This is the back of a guide robot's nodding head, which children will grab. Datum: x across from the middle, y up the screen, z toward the visitor.

It meets the front bezel at z 55: outline 336 × 232, corners 24, centred at y 32. Six 2.9 mm screws go in from behind, at x −146, 0 and 146, y −73 and 137, into bosses that end at z 46. The head tilts about a 15 mm shaft along x at y 12, z −24, and its screen faces from 15° below level to 40° above. Between x −29 and 29 the shaft has a flat toward the screen, 4.5 from its axis. The neck's top is a barrel of 28 mm radius about that axis, with an opening 59 wide; keep 25 mm for fingers (ISO 13854) between barrel and head, and close the joint. Brackets 49 wide and 36 deep run from shaft to head, with leads beside them. Behind the computer, at x 102, leads reach back to z 34; it and the display give off about 9 W.

Hands push with 10 N. 3,000 a year.

Two limits fix the back wall. The finger gap puts its outside at z −24 + 28 + 25 = 29 or more, and the leads need its inside under z 34. A 2.5 mm wall from z 30 to 32.5 fits between them and leaves 26 mm for a finger.

A hollow stalk bridges that gap. It ends in a hump of 23.5 mm radius about the tilt axis, 56 mm wide, which turns inside the neck's opening and closes the joint at every angle. The brackets have 1 mm to spare at each side. The hump is open behind, so the head drops over the shaft with its leads.

PC-ABS is tough enough for hands and bears the warmth. It is moulded, with drafted sides, sunk wells that bring the six screws to the bosses, and three low ribs to stiffen the flat back. Seven slots at each side let warm air out. Three 3 mm holes in the chin need the mould's only slide.

The part in CadQuery (millimetres):

```python
"""Head shell."""

import math
import cadquery as cq

SIDES = (-1, 1)
REAR = (0, 1, 0)
WALL = 2.5
DRAFT = 1


def tan(degrees):
    return math.tan(math.radians(degrees))


def polar(r, degrees, about=(0, 0)):
    return about[0] + r * math.cos(math.radians(degrees)), about[1] + r * math.sin(math.radians(degrees))


SHAFT_D = 15
SHAFT_FLAT = 4.5
STALK, HEAD_DROP = 24, 12
AXIS_IN_HEAD = (0, HEAD_DROP, -STALK)
HEAD_W, HEAD_H, HEAD_CORNER, HEAD_Y = 336, 232, 24, 32
HEAD_SEAM_Z = 55
BACK_Z = 30
BACK_ROUND = 9
CHIN_HOLES, CHIN_Z, CHIN_D = (-66, 0, 66), 40, 3
HUMP_R, HUMP_X = 23.5, 28
HEAD_SCREWS, HEAD_BOSS_Z = [(x, y) for x in (-146, 0, 146) for y in (-73, 137)], 46
MAIN_AT = (102, 35)


def pin(d, length, draft=DRAFT):
    """A cone that is d across at z = 0 and widens toward -z: a boss, or the steel of a sunk hole."""
    return (
        cq.Workplane("XZ")
        .polyline([(0, 0), (d / 2, 0), (d / 2 + length * tan(draft), -length), (0, -length)])
        .close()
        .revolve(360, (0, 0, 0), (0, 1, 0))
    )


def drafted(wide, high, corner, start, end, draft=DRAFT, at=(0, 0)):
    """A rounded panel at z = start, narrowing toward z = end."""
    plane = cq.Plane(origin=(at[0], at[1], start), xDir=(1, 0, 0), normal=(0, 0, math.copysign(1, end - start)))
    outline = cq.Sketch().rect(wide, high).vertices().fillet(corner)
    return cq.Workplane(plane).placeSketch(outline).extrude(abs(end - start), taper=draft)


def head_back(inset=0.0):
    """The head's back as a solid, or what lies inset inside it. Its stalk ends in a hump about the tilt axis."""
    r, front = HUMP_R - inset, STALK + BACK_Z + inset + 1
    edge = polar(r, -1.5)
    hump = (
        cq.Workplane("YZ")
        .moveTo(*edge)
        .lineTo(edge[0] + front * tan(1.5), front)
        .lineTo(-edge[0] - front * tan(1.5), front)
        .lineTo(-edge[0], edge[1])
        .threePointArc((0, -r), edge)
        .close()
        .extrude(40, both=True)
    )
    top = HUMP_X - inset + front * tan(DRAFT)
    bottom = top - (front + 31) * tan(DRAFT)
    flanks = (
        cq.Workplane("XZ")
        .polyline([(-bottom, -30), (bottom, -30), (top, front + 1), (-top, front + 1)])
        .close()
        .extrude(40, both=True)
    )
    back = drafted(
        HEAD_W - 2 * inset, HEAD_H - 2 * inset, HEAD_CORNER - inset,
        HEAD_SEAM_Z + bool(inset), BACK_Z + inset, 1.5, (0, HEAD_Y),
    )
    back = back.faces("<Z").edges().fillet(BACK_ROUND - inset)
    return back.union(hump.intersect(flanks).translate(AXIS_IN_HEAD))


def head_wells(grow=0.0):
    return [pin(6.4 + 2 * grow, 20).translate((x, y, HEAD_BOSS_Z - 2 + grow)) for x, y in HEAD_SCREWS]


def hump_opening():
    """The way in for the shaft and the cables."""
    cuts = drafted(47, 33.4, 3, -30, -4, at=(0, -2.5)), drafted(70, SHAFT_D + 2.4, 1, -30, SHAFT_FLAT + 1)
    return [cut.translate(AXIS_IN_HEAD) for cut in cuts]


def chin_pins():
    return [
        cq.Workplane(obj=cq.Solid.makeCone(
            CHIN_D / 2 + 0.2, CHIN_D / 2 - 0.05, 8,
            cq.Vector(x, HEAD_Y - HEAD_H / 2 - 4, CHIN_Z), cq.Vector(*REAR),
        ))
        for x in CHIN_HOLES
    ]


shell = head_back().cut(head_back(WALL))
for cutter in chin_pins() + hump_opening():
    shell = shell.cut(cutter)

middle = head_back(WALL / 2)
for well in head_wells(2):
    shell = shell.union(well.intersect(middle))
for well in head_wells():
    shell = shell.cut(well)
shell = shell.cut(cq.Workplane("XY").pushPoints(HEAD_SCREWS).circle(1.6).extrude(HEAD_SEAM_Z))

for wide, high, at in [(1.5, 150, (s * 33, 15)) for s in SIDES] + [(290, 1.5, (0, -58))]:
    shell = shell.union(drafted(wide, high, 0.5, BACK_Z + 2, BACK_Z + 6.5, 0.6, at))

slots = (
    cq.Workplane("XY")
    .pushPoints([(s * MAIN_AT[0], 40 + 8 * i) for s in SIDES for i in range(-3, 4)])
    .slot2D(56, 2.2)
    .extrude(BACK_Z + 4)
)
shell = shell.cut(slots)

result = shell
```
